A 45 mm loudspeaker weighing 40 g has to stay put, and airtight, when its parcel falls 1 m. Allow 39 N from the driver on top of the push of its foam gasket.

Take the driver's axis as datum, with the back of its flange as zero height. The flange is 45 mm across and 0.8 mm thick, and the basket behind it is 41 mm across where it leaves the flange. The flange has one notch in its edge, 3 mm wide and 1.5 mm deep, beside the solder tags; the driver must go in only that way round.

Three bosses of the housing end level with the flange's back. They stand at 120° on a 26 mm radius, one of them in line with the notch, and take 2×8 mm tapping screws. The part works indoors, inside a closed box. Quantity: 100,000 a year.

Since flange and bosses end at one level, a flat ring can pull down on both, and the bosses set how far the gasket is squeezed. The squeeze does not depend on screw torque.

The ring is 48 mm outside and 42 mm inside. It laps 1.5 mm of the flange all round and clears the basket by 0.5 mm. Three ears, 6 mm wide, reach out to the bosses with 2.2 mm holes. Of the drop load, a screw takes 39 / 3 = 13 N on average, and 14.3 N at most.

At 1.8 mm thick it leaves 6.2 mm of each screw in its boss. ABS is enough for that, and a moulded ring can carry its own key: a block 2.85 mm wide that drops into the flange's notch. The key is 0.7 mm high, 0.1 mm less than the flange, so it never holds the ring off. With the clamp itself in the right position, a driver turned the wrong way stops it from lying flat.

With three ears at an even 120°, clamp and driver could still go in together 120° or 240° out, and a clamp laid key upward would hold the driver at any angle. So one ear stands 10° (4.5 mm) nearer the notch along the 26 mm circle, and its hole with it: the lower right one, seen from the screw heads with the notch at the top. The holes stand 42.6, 45.0 and 47.1 mm apart, and all three screws go in only when the clamp lies the right way.

The housing's designer is asked to move the boss under that ear by the same 10°, with its screw hole and the rib that ties it; the housing leaves room. Clamp and housing must change together, since on evenly spaced bosses the third hole is 4.5 mm out. The drop load is shared a little unevenly: the screws take 11.6, 13.1 and 14.3 N.

CAD program (build123d, mm):

```python
"""Driver clamp."""

from build123d import *

WALL = 1.8
PLAY = 0.15  # mouldings stray by 0.1
CLEAR_D = 2.2
DRIVER_D = 45
DRIVER_FLANGE = 0.8
CLAMP_D, CLAMP_R = 48, 26
EAR_ANGLES = (90, 210, 340)  # the first is in line with the notch; uneven, so that the clamp fits only one way
NOTCH_W, NOTCH_DEEP = 3, 1.5  # in the flange, beside the tags

with BuildPart() as clamp:
    with BuildSketch():
        Circle(CLAMP_D / 2)
        for angle in EAR_ANGLES:
            with PolarLocations(CLAMP_R - 1.5, 1, angle):
                SlotCenterToCenter(3, 6)
        Circle(DRIVER_D / 2 - 1.5, mode=Mode.SUBTRACT)
        for angle in EAR_ANGLES:
            with PolarLocations(CLAMP_R, 1, angle):
                Circle(CLEAR_D / 2, mode=Mode.SUBTRACT)
    extrude(amount=WALL)
    with Locations((0, (DRIVER_D - NOTCH_DEEP) / 2, 0)):  # a key for the driver's notch
        Box(NOTCH_W - PLAY, NOTCH_DEEP - 2 * PLAY, DRIVER_FLANGE - 0.1, align=(Align.CENTER, Align.CENTER, Align.MAX))

result = clamp.part
```
